Grinding dust must stay away from three inverters and a terminal rail; protection IP54. Design the body of their enclosure; a lid with a foam gasket, squeezed to 2.8 mm, closes its front. Build rate: 40 a year.

Datum: middle of its back, y up, depth from the outside of the back. It lies on a plate 220 mm wide. The inverters, each 60 x 155 x 130 mm deep, sit at x = -65, 0 and 65, y = 65, with M5 screws 169 mm apart in height. The rail has M4 screws at x = ±85, y = -105. These screws go on into the plate.

Two M20 glands enter the top at x = -45 and -12, 55 mm deep. A cable entry plate of 200 x 60 mm with M4 screws on 186 x 40 mm closes the bottom, centred 46 mm deep. The inverters give off 90 W. A filter fan sits low in the lid; its outlet filter has a 76 mm opening and M4 on a 71.5 mm square.

Three pieces of their own are welded in before painting. Two tabs, inside the top and bottom walls, take the lid's M5 screws at x = 0, y = ±172, and stop the lid 2.8 mm above the rim. An M6 stud for the protective earth stands on the inside of the back at x = 90, y = -55.

A folded tray in 2 mm DC01 makes back and four walls from one blank. Its corners are welded shut, because open corners would let dust past the gasket. It is then painted, with the earth stud and the steel round it masked off: the inverters run on 400 V, and paint under the earth lug would insulate the cabinet.

It is 220 x 370 mm, as wide as the plate behind it, and takes the three inverters side by side with 5 mm between them. At 138 mm deep, the rim stands 6 mm above the inverters, and the gasket adds 2.8 mm.

The screws of inverters and rail pass through plain holes in the back, so they clamp the cabinet without fixings of its own.

The outlet is high in one side wall, at y = 130. Air enters low through the lid, rises past the heat sinks and leaves at the top, the way warm air goes anyway. The bottom has a window of 168 x 48 mm behind the entry plate, which leaves a land for its seal and screws.

CAD program (FreeCAD, mm):

```python
"""Cabinet. Closes the inverters and the terminals against dust. Their screws hold it on the inverter plate.

z = 0 is the outside of the back. INVERTERS and TERMINALS_AT are measured from the plate's middle, which lies CABINET_Y below the cabinet's."""

import FreeCAD as App
import Part
from FreeCAD import Vector
from math import cos, radians, sin

SHEET = 2
GLAND_D = 20.5
MOUNT_W = 220
INVERTERS = [(x, 205) for x in (-65, 0, 65)]
TERMINALS_AT = (0, 35)
INVERTER_L = 155
CABINET_H, CABINET_D, CABINET_Y, CABINET_GLANDS, CABINET_GLAND_Z = 370, 138, 140, (-45, -12), 55  # dust-proof, IP54
VENT_D = 76
VENT_PITCH = 71.5
OUTLET_AT = (130, 72)
ENTRY = (200, 60, 5)
ENTRY_WAY = (168, 48)
ENTRY_Z = 46
DIN_PITCH = 170
XY = App.Placement()
XZ = App.Placement(Vector(0, 0, 0), App.Rotation(Vector(1, 0, 0), 90))  # normal -y


def corners(x, y, about=(0, 0)):
    return [(about[0] + i * x, about[1] + k * y) for i in (-1, 1) for k in (-1, 1)]


def bore(d, z0, z1, points=((0, 0),), plane=XY):
    """Cylinders from z0 to z1 along the plane's normal."""
    return [Part.makeCylinder(d / 2, z1 - z0, Vector(x, y, z0)).transformed(plane.toMatrix()) for x, y in points]


def flange(a, b, leg, t=SHEET, ears=0):
    """Folds a flange up from the edge a to b of a sheet on z = 0, which lies to the edge's left. leg: outside length; ears: what its ends stand out, to close a corner."""
    a, b, r = Vector(*a, 0), Vector(*b, 0), t
    run = b - a
    along = run / run.Length
    up = Vector(0, 0, 1)
    out = along.cross(up)

    def round_to(radius, turn):
        return a + out * (radius * sin(radians(turn))) + up * (r + t - radius * cos(radians(turn)))

    inner, outer = [[round_to(radius, turn) for turn in (0, 45, 90)] for radius in (r, r + t)]
    knee = Part.Wire([
        Part.Arc(*outer).toShape(),
        Part.LineSegment(outer[2], inner[2]).toShape(),
        Part.Arc(*reversed(inner)).toShape(),
        Part.LineSegment(inner[0], outer[0]).toShape(),
    ])
    straight = up * (leg - (r + t))
    flat = Part.makePolygon([outer[2], outer[2] + straight, inner[2] + straight, inner[2], outer[2]])
    flat.translate(along * -ears)
    return [Part.Face(knee).extrude(run), Part.Face(flat).extrude(along * (run.Length + 2 * ears))]


def tray(w, h, rim, t=SHEET):
    """A sheet of w x h outside with four flanges; the corners are welded shut."""
    x, y = w / 2 - 2 * t, h / 2 - 2 * t
    sheet = Part.makeBox(2 * x, 2 * y, t, Vector(-x, -y, 0))
    around = [(-x, -y), (x, -y), (x, y), (-x, y)]
    flanges = []
    for a, b in zip(around, around[1:] + around[:1]):
        flanges += flange(a, b, rim, t, ears=t - 0.2)
    return sheet.multiFuse(flanges).removeSplitter()


def ends(at, pitch):
    """Two screws, one above the other."""
    return [(at[0], at[1] + s * pitch / 2) for s in (-1, 1)]


def beside(at, pitch):
    return [(at[0] + s * pitch / 2, at[1]) for s in (-1, 1)]


INVERTER_HOLES = [p for at in INVERTERS for p in ends(at, INVERTER_L + 14)]
ENTRY_HOLES = corners(ENTRY[0] / 2 - 7, ENTRY[1] / 2 - 10)
VENT_HOLES = corners(VENT_PITCH / 2, VENT_PITCH / 2)
OUTLET = App.Placement(Vector(-MOUNT_W / 2, *OUTLET_AT), App.Rotation(Vector(0, 1, 0), -90))  # normal -x


def vent(plane):
    """The opening and the screw holes for a filter, in a wall under that plane."""
    return bore(VENT_D, -SHEET, 0, plane=plane) + bore(4.5, -SHEET, 0, VENT_HOLES, plane)


def floor(points):
    return [(u, v - CABINET_Y) for u, v in points]


y = CABINET_H / 2
cuts = bore(5.5, 0, SHEET, floor(INVERTER_HOLES))
cuts += bore(4.5, 0, SHEET, floor(beside(TERMINALS_AT, DIN_PITCH)))
cuts += bore(GLAND_D, -y, SHEET - y, [(x, CABINET_GLAND_Z) for x in CABINET_GLANDS], XZ)

way = Part.makeBox(*ENTRY_WAY, SHEET, Vector(-ENTRY_WAY[0] / 2, ENTRY_Z - ENTRY_WAY[1] / 2, y - SHEET))
way = way.makeFillet(6, [e for e in way.Edges if abs(e.Length - SHEET) < 0.001])
cuts.append(way.transformed(XZ.toMatrix()))

cuts += bore(4.5, y - SHEET, y, [(u, ENTRY_Z + v) for u, v in ENTRY_HOLES], XZ)
cuts += vent(OUTLET)

result = tray(MOUNT_W, CABINET_H, CABINET_D).cut(cuts)
Part.show(result)
```
